People touch this part more than any other on the robot: it frames the touchscreen and closes the head from the front.

Datum: the middle of the front face; depth runs backwards. The screen shows 272 by 170 mm, and its frame is 8 mm larger on every side and rests 3 mm deep. It has four ears with holes for M3 screws at x ±151, y ±60; their front sides are 10 mm deep. From behind, a flat flange closes the head: 369 by 243 mm, corners 26.5, front side at 27 mm depth, 3 thick. It is held by four M4 screws at x ±177, y ±88, put in from the back.

Two Wi-Fi antennas, 25 by 70, are glued inside at x ±161 and must work through the part. A push of 200 N on the glass must hold. The screen will be changed now and then. No screw may show in front. We sell 150 robots a year.

Metal would blind the antennas, so the bezel is plastic: ABS, moulded in white. A mould is dear for 150 a year, but it gives a clean face with all the bosses on its inside, in one piece.

The flange plus 0.5 of play and a 3 mm wall makes the outside 376 by 250, and 30 deep to cover the flange's edge. The sides have 1.5° of draft and the front edge an 8 mm radius. The window is the screen's 272 by 170, so the frame's rim hides behind it.

Everything inside points backwards, along the pull. Four bosses end at 10 for the ears and four at 27 for the flange. All take heat-set brass inserts, because the screen will be unscrewed again. A push of 200 N pulls each ear's insert with 50 N, or the nearest one with about 170 N if it comes at a corner of the glass.

The long bosses stand clear of the side walls and are cored down to the front wall. Solid ones would leave sink marks on the face. Even cored, their walls are 2.9 thick at the foot, and those of the short bosses 2.3, where about 60% of the front wall, 1.8, is the usual limit: on a smooth face, faint marks would still show. So the bezel's front and sides have a fine spark-eroded texture, VDI 3400 grade 27 (Ra 2.2 µm), that hides them; the 1.5° of draft still releases it.

The part in FreeCAD (millimetres):

```python
"""Bezel."""

import math

import FreeCAD as App
import Part
from FreeCAD import Vector

HEAD_W, HEAD_H, HEAD_T, HEAD_R, HEAD_WALL, DRAFT = 376, 250, 30, 30, 3, 1.5
SCREEN_W = 272
SCREEN_H = 170
SCREEN_BOSS = 10
SCREEN_SCREWS = [(x, y) for x in (-151, 151) for y in (-60, 60)]
HEAD_SCREWS = [(x, y) for x in (-177, 177) for y in (-88, 88)]


def rounded_rectangle(width, height, radius, z):
    """A centred rectangle with round corners, as a wire at height z."""
    x, y = width / 2 - radius, height / 2 - radius
    arcs = [
        Part.makeCircle(radius, Vector(cx, cy, z), Vector(0, 0, 1), 90 * i, 90 * i + 90)
        for i, (cx, cy) in enumerate([(x, y), (-x, y), (-x, -y), (x, -y)])
    ]
    edges = []
    for arc, following in zip(arcs, arcs[1:] + arcs[:1]):
        edges += [arc, Part.makeLine(arc.Vertexes[-1].Point, following.Vertexes[0].Point)]
    return Part.Wire(edges)


def bezel_body(wall=0):
    """The bezel's outside, or the hollow in it; its front face is z = 0."""
    width, height, radius = HEAD_W - 2 * wall, HEAD_H - 2 * wall, HEAD_R - wall
    inset = (HEAD_T - wall) * math.tan(math.radians(DRAFT))
    back = rounded_rectangle(width, height, radius, -HEAD_T)
    front = rounded_rectangle(width - 2 * inset, height - 2 * inset, radius - inset, -wall)
    body = Part.makeLoft([back, front], True, True)
    front_edges = [e for e in body.Edges if e.CenterOfMass.z > -wall - 0.01]
    return body.makeFillet(8 - wall, front_edges)


bezel = bezel_body()  # front and sides with a spark-eroded texture, VDI 3400 grade 27, that hides faint sink marks
bezel = bezel.cut(bezel_body(HEAD_WALL))
screen = Part.Face(rounded_rectangle(SCREEN_W, SCREEN_H, 3, -HEAD_WALL))
bezel = bezel.cut(screen.extrude(Vector(0, 0, HEAD_WALL)))

for spots, depth, insert_d in ((HEAD_SCREWS, HEAD_T - HEAD_WALL, 5), (SCREEN_SCREWS, SCREEN_BOSS, 4)):
    boss_r = insert_d / 2 + 2.2
    boss_h = depth - HEAD_WALL + 1
    root_r = boss_r + boss_h * math.tan(math.radians(0.6))
    bosses = [Part.makeCone(boss_r, root_r, boss_h, Vector(x, y, -depth)) for x, y in spots]
    bezel = bezel.fuse(bosses).removeSplitter()
    bezel = bezel.cut([Part.makeCylinder(insert_d / 2, 7, Vector(x, y, -depth)) for x, y in spots])

bezel = bezel.cut([
    Part.makeCone(2.4, 2.1, HEAD_T - 2 * HEAD_WALL, Vector(x, y, HEAD_WALL - HEAD_T))
    for x, y in HEAD_SCREWS
])

result = bezel
Part.show(result)
```
